We need the top guard of a 30 g indoor quadcopter. Heights are from the floor, positions from the centre axis.

It stands on a rim at z = 31: a square 87.4 mm wide with 24 mm corner radii, through which a 90 mm circle bulges at the mid-sides. The rim offers eight 1.5 mm locating holes: four on the diagonals at radius 50.5, four at (41.8, -9.5) and its quarter turns. Thread-forming screws, 1.4 x 6 mm, come up at (41.8, 9.5) and its quarter turns, heads seated at z = 29.3.

Four supports on the diagonals, 2.8 mm wide, reach radius 11.6 with their tops at z = 34.75. The guard must lift off over a 20.6 mm dome.

Propellers of 33.6 mm turn at (±20.75, ±20.75), their hubs up to z = 33.2. Air must pass; a 10 mm rod must not. It has to survive a 1 m fall, 0.3 J. We make 200,000 a year.

The guard has to be light, open to air and hard to crack, so I mould it in PP. Every window runs straight up and down, so the mould needs no slides.

The grille arches to about 39.5 mm, more than 5 mm above the propellers' hubs, and comes down to the supports in the middle. It is 0.75 mm thick. Four rings leave gaps of at most 8.1 mm, which keeps out the 10 mm rod. Ribs 2.8 mm wide run along the diagonals, over the supports, and 1.5 mm ribs go to the mid-sides. The grille bends under a firm finger, which is the price of its weight.

A 0.9 mm band follows the rim and leans in by 5 degrees. Pins of 1.3 mm drop freely into the 1.5 mm holes and take side knocks. The screws reach 4.3 mm into bosses with 1.1 mm pilots. The hub's bore is 21.1 mm, so it clears the dome by about 0.2 mm all round.

CAD program (build123d, mm):

```python
"""Upper cage."""

import math
from build123d import *

WIDTH = 90
DRAFT = 1
LEAD_IN = 0.3
SIDES = (0, 90, 180, 270)
CORNERS = (45, 135, 225, 315)
RIM_FLATS = 87.4
RIM_CORNER_R = 24
RIM_BLEND_R = 20
RIM_DRAFT = 5
RIM_EDGE_R = 0.7
SEAM_Z = 31
BAND_WALL = 0.9
BAND_FLANGE = 2.1
PIN_D = 1.3
PIN_L = 2.2
PIN_CORNER_R = 50.5
RIM_FLANK = (41.8, 9.5)  # a screw on one flank of each mid-side bulge, a pin on the other
RECESS_Z = 29.3
ARCH = ((11.4, 35.5), (17, 38.2), (24, 39.5), (32.5, 39.4), (42, 37.1), (54, 33))
GRILLE_T = 0.75
RINGS = ((17.2, 1.1), (24.1, 0.75), (32.5, 1.2), (42.2, 2))  # radius, width
CAGE_H = max(z for _, z in ARCH) + 1 - SEAM_Z
HUB_R = ARCH[0][0]
HUB_BORE_R = 10.55  # the cage lifts off over the dome
CORNER_RIB_W = 2.8
SIDE_RIB_W = 1.5
WINDOW_R = 0.8
RIB_EDGE_R = 0.28
DECK_Z = 18.1
SCREW_D = 1.4
SCREW_L = 6
PILOT_D = 1.1
BOSS_D = 3
UP = (Align.CENTER, Align.CENTER, Align.MIN)
DOWN = (Align.CENTER, Align.CENTER, Align.MAX)


def lean(height, angle=DRAFT):
    return height * math.tan(math.radians(angle))


def turned(angle, x, y=0, z=0):
    """A point or direction turned about the upright axis."""
    c, s = math.cos(math.radians(angle)), math.sin(math.radians(angle))
    return [x * c - y * s, x * s + y * c, z]


CORNER_PINS = [tuple(turned(a, PIN_CORNER_R)[:2]) for a in CORNERS]
FLANK_PINS = [tuple(turned(a, RIM_FLANK[0], -RIM_FLANK[1])[:2]) for a in SIDES]
RIM_SCREWS = [tuple(turned(a, *RIM_FLANK)[:2]) for a in SIDES]
PINS = CORNER_PINS + FLANK_PINS


def rim_outline(inset=0.0, z=0.0):
    with BuildSketch(Plane.XY.offset(z)) as outline:
        RectangleRounded(RIM_FLATS - 2 * inset, RIM_FLATS - 2 * inset, RIM_CORNER_R - inset)
        Circle(WIDTH / 2 - inset)
        fillet([v for v in outline.vertices() if abs(math.hypot(v.X, v.Y) - WIDTH / 2 + inset) < 1e-4 and min(abs(v.X), abs(v.Y)) > 1], RIM_BLEND_R + inset)
    return outline.sketch


def rim_body(*levels):
    """A solid through outlines of the rim, each given as inset and height."""
    return Solid.make_loft([rim_outline(*level).face().outer_wire() for level in levels], ruled=True)


def under_arch(drop=0.0):
    """All that lies under the grille's top face, lowered by drop."""
    arch = [(r, z - drop) for r, z in ARCH]
    with BuildPart() as body:
        with BuildSketch(Plane.XZ):
            with BuildLine():
                Polyline(arch[-1], (arch[-1][0], DECK_Z), (0, DECK_Z), (0, arch[0][1]), arch[0])
                Spline(*arch)
            make_face()
        revolve(axis=Axis.Z)
    return body.part


def grille_windows():
    """Five windows between a side rib and a corner rib, mirrored and repeated four times."""
    with BuildSketch() as windows:
        add(rim_outline(BAND_FLANGE))
        Polygon((0, 0), (WIDTH, 0), (WIDTH, WIDTH), align=None, mode=Mode.INTERSECT)
        for radius, width in RINGS:
            with BuildSketch(mode=Mode.SUBTRACT):
                Circle(radius + width / 2)
                Circle(radius - width / 2, mode=Mode.SUBTRACT)
        Circle(HUB_R + 0.15, mode=Mode.SUBTRACT)
        Rectangle(2 * WIDTH, SIDE_RIB_W, mode=Mode.SUBTRACT)
        Rectangle(2 * WIDTH, CORNER_RIB_W, rotation=CORNERS[0], mode=Mode.SUBTRACT)
    with BuildSketch() as rounded:
        for window in windows.faces():
            add(Face(window.outer_wire().offset_2d(-WINDOW_R).offset_2d(WINDOW_R)))
        mirror(about=Plane.XZ)
    with BuildSketch() as pattern:
        with PolarLocations(0, 4):
            add(rounded.sketch)
    return pattern.sketch


def inside_band(inset, drop):
    """The solid under the arch and inside the leaning band."""
    with BuildPart() as body:
        add(rim_body((inset, SEAM_Z), (inset + lean(CAGE_H, RIM_DRAFT), SEAM_Z + CAGE_H)))
        add(under_arch(drop), mode=Mode.INTERSECT)
    return body.part


with BuildPart() as cage:
    add(inside_band(0, 0))
    fillet([e for e in cage.edges() if e.bounding_box().min.Z > SEAM_Z + 1 and min(math.hypot(v.X, v.Y) for v in e.vertices()) > RIM_FLATS / 2 - 1], RIM_EDGE_R)
    add(inside_band(BAND_WALL, GRILLE_T), mode=Mode.SUBTRACT)
    extrude(Pos(0, 0, SEAM_Z) * grille_windows(), amount=CAGE_H, dir=(0, 0, 1), mode=Mode.SUBTRACT)
    grille = cage.faces().filter_by(lambda face: len(face.inner_wires()) > 4).sort_by(Axis.Z)[-1]
    fillet([e for wire in grille.inner_wires() for e in wire.edges()], RIB_EDGE_R)
    Cylinder(HUB_BORE_R, SEAM_Z + CAGE_H, align=UP, mode=Mode.SUBTRACT)
    with BuildPart():  # bosses under the grille's edge, with pins and pilot holes
        with Locations(*[(x, y, SEAM_Z) for x, y in PINS]):
            Cone(PIN_D / 2 + 0.35, PIN_D / 2 + 0.35 + lean(CAGE_H), CAGE_H, align=UP)
        with Locations(*[(x, y, SEAM_Z) for x, y in RIM_SCREWS]):
            Cone(BOSS_D / 2 - 0.05, BOSS_D / 2 - 0.05 + lean(CAGE_H), CAGE_H, align=UP)
        add(inside_band(BAND_WALL / 2, GRILLE_T / 2), mode=Mode.INTERSECT)
        with Locations(*[(x, y, SEAM_Z) for x, y in PINS]):
            Cylinder(PIN_D / 2, PIN_L - LEAD_IN, align=DOWN)
            with Locations((0, 0, -PIN_L)):
                Cone(PIN_D / 2 - 0.2, PIN_D / 2, LEAD_IN, align=UP)
    with Locations(*[(x, y, SEAM_Z) for x, y in RIM_SCREWS]):
        Cylinder(PILOT_D / 2, RECESS_Z + SCREW_L + 0.6 - SEAM_Z, align=UP, mode=Mode.SUBTRACT)
        Cone(SCREW_D / 2, PILOT_D / 2, LEAD_IN, align=UP, mode=Mode.SUBTRACT)

result = cage.part
```
